Forty times a year we need the upright of a hand-guided lifting arm. If its top leans, the arm swings downhill by itself, so stiffness counts.

- Length between the foot plate and the top flange: 1,621 mm. Both are welded on.
- The foot plate has a 160 mm bore. The top flange is 226 mm across with a 160 mm bore, and needs room for a weld round the upright.
- Bending moment 10 kN m over the whole length, from any side.
- The top may turn by at most 0.25° under that load.
- Two 16 mm mains leads run inside. They go out to a switch and back through a grommet that fits a 44 mm hole, centred 1,030 mm above the lower end.

The load comes from every side, so a round tube is the natural section, and a standard size needs only sawing and one hole.

I take 194 × 10 mm in S355. Its second moment of area is 24.5 million mm⁴, so the top turns by 10 kN m × 1.621 m / EI = 0.18°. A 168 × 10 mm tube would turn by 0.28° and miss the limit. Strength isn't the issue: the stress is 40 MPa.

The 194 mm outside leaves 16 mm of the top flange for the weld. The 174 mm inside gives the leads plenty of room.

One 44 mm hole is cut through one wall only, at 1,030 mm. Both leads share it, so the opposite wall stays whole.

The model, in build123d:

```python
"""Column tube."""

from build123d import *

BASE_H = 100
FOOT_T = 20
COLUMN_D, COLUMN_WALL, COLUMN_TOP, COLUMN_FLANGE_T = 194, 10, 1781, 40
COLUMN_LENGTH = COLUMN_TOP - COLUMN_FLANGE_T - BASE_H - FOOT_T
SWITCH_Z = 1150
SWITCH_HOLE = 44
UP = (0, 0, 1)
RIGHT = (1, 0, 0)
FAR = (0, 1, 0)
UNDER_Z = (Align.CENTER, Align.CENTER, Align.MAX)


def at(x, y, z, way=UP, along=None):
    """A place whose z points the given way."""
    return Location(Plane((x, y, z), x_dir=along or (FAR if abs(way[0]) == 1 else RIGHT), z_dir=way))


def drilled(d, depth):
    Cylinder(d / 2, depth, align=UNDER_Z, mode=Mode.SUBTRACT)


def annulus(outside, bore, plane=Plane.XY):
    with BuildSketch(plane) as sketch:
        Circle(outside / 2)
        Circle(bore / 2, mode=Mode.SUBTRACT)
    return sketch.sketch


COLUMN_HOLE = at(0, COLUMN_D / 2, SWITCH_Z - BASE_H - FOOT_T, FAR)

with BuildPart() as part:
    extrude(annulus(COLUMN_D, COLUMN_D - 2 * COLUMN_WALL), amount=COLUMN_LENGTH)
    with Locations(COLUMN_HOLE):
        drilled(SWITCH_HOLE, 2 * COLUMN_WALL)

result = part.part
```
